A toy robot's sole stays level as its leg swings ±12°, because this link runs parallel to the thigh. It joins two 5 mm pins, 52.2 mm apart.

Measure sideways from the pelvis. The upper pin is steel, is fixed in the pelvis and sticks out 20.8 mm. The lower pin is an ABS post in the shin, and the link has room there only between 14.6 and 21.1 mm. The thigh's wall stands between pelvis and link. The upper end reaches the pelvis through a curved slot in it, which is 8.2 mm wide at the pelvis side and widens by 1.2° per side away from it; its ends stop the swing. A child's shove on the foot puts up to 400 N in the link, in push or pull. The pivots are greased. 200,000 are made a year.

The link must be stiff in push and run on steel and ABS without bushes. Moulded acetal does both.

The bar is 6 × 6 mm and fits the 6.5 mm room. Grooves on two faces leave an H section with a 2 mm web, so that it cools evenly. Its weaker second moment, less what the draft takes, is about 60 mm⁴, and it buckles at π² × 2,800 × 60 / 52.2² = 610 N, against 400 N. The weakest section is beside the lower pin: 2 × 1.7 × 6 mm gives 20 MPa.

The upper eye grows into a hub 20.6 mm long, which passes the thigh's slot and ends 0.25 mm from the pelvis. So the rod can't wander inward along the pin. It tapers from 8.6 to 7.7 mm, which suits both the slot and the mould. Both bores are 5.15 mm through the bar. The upper one opens by its draft to 5.4 mm along the hub and has a lead-in at the mouth, because the pin is found blind there.

The part in CadQuery (millimetres):

```python
"""Leg rod. With the thigh it makes a parallelogram, which keeps the sole level. It is straight and of H section, and its upper hub
comes out of the thigh, where it is led onto its pin. The origin lies on the upper pin's axis at the bar's outer face, 20.85 mm from the pelvis,
and Z points toward the pelvis."""

import math
import cadquery as cq

WALL = 1.8
PLAY = 0.25
PIVOT_PLAY = 0.15
KNEE_X = 39
HIP = (8, 160)
KNEE = (3, 108)
KNUCKLE_H = 9.5
PELVIS_W = 16.7
PIN_D = 5
ROD_W, ROD_T, ROD_EYE, ROD_NOSE = 6, 6, 8.6, 7.7


def lean(height, draft):
    return abs(height) * math.tan(math.radians(draft))


def stadium(work, a, b, width, by=0):
    """The outline of a slot along Y from centre height a down to b, moved outward all round."""
    r = width / 2 + by
    reach = 2 * width / 3 + by
    return (
        work.moveTo(r, a)
        .bezier([(r, a + reach), (-r, a + reach), (-r, a)], includeCurrent=True)
        .lineTo(-r, b)
        .bezier([(-r, b - reach), (r, b - reach), (r, b)], includeCurrent=True)
        .close()
    )


ROD_L = math.dist(HIP, KNEE)
ROD_FACE = KNEE_X - KNUCKLE_H + WALL + PLAY + ROD_T
ROD_HUB = ROD_FACE - PELVIS_W - PLAY

foot, web, bore = (0, -ROD_L), 2, PIN_D + PIVOT_PLAY

# Bar, upper hub and foot
bar = cq.Workplane("XY").center(0, -ROD_L / 2).rect(ROD_W, ROD_L).extrude(ROD_T, taper=0.6)
hub = (
    cq.Workplane("XZ")
    .polyline([(0, 0), (ROD_EYE / 2, 0), (ROD_NOSE / 2, ROD_HUB), (0, ROD_HUB)])
    .close()
    .revolve(360, (0, 0), (0, 1))
)
eye = cq.Workplane("XY").center(*foot).circle(ROD_EYE / 2).extrude(ROD_T, taper=0.55)
part = bar.union(hub).union(eye)

# Grooves on both sides of the web, widening toward their mouths
ends = -ROD_EYE / 2 - 2.5, ROD_EYE / 2 + 2.5 - ROD_L
depth = 5
groove = stadium(cq.Workplane("XY", origin=(0, 0, (ROD_T + web) / 2)), *ends, ROD_W - 3.4)
groove = stadium(groove.workplane(offset=depth), *ends, ROD_W - 3.4, lean(depth, 2)).loft(ruled=True)
part = part.cut(groove).cut(groove.mirror("XY", (0, 0, ROD_T / 2)))

# Pin bores, each with a lead-in at its mouth
part = part.cut(cq.Workplane("XY").pushPoints([(0, 0), foot]).circle(bore / 2).extrude(ROD_HUB))
lead = 0.5
r = bore / 2 + lean(ROD_HUB - ROD_T, 0.55)
pocket = (
    cq.Workplane("XZ")
    .polyline([(0, ROD_HUB + 0.2), (r + lead + 0.2, ROD_HUB + 0.2), (r, ROD_HUB - lead), (bore / 2, ROD_T), (0, ROD_T)])
    .close()
    .revolve(360, (0, 0), (0, 1))
)
part = part.cut(pocket)
part = part.edges(cq.selectors.NearestToPointSelector((*foot, 0))).chamfer(0.3)

result = part
```
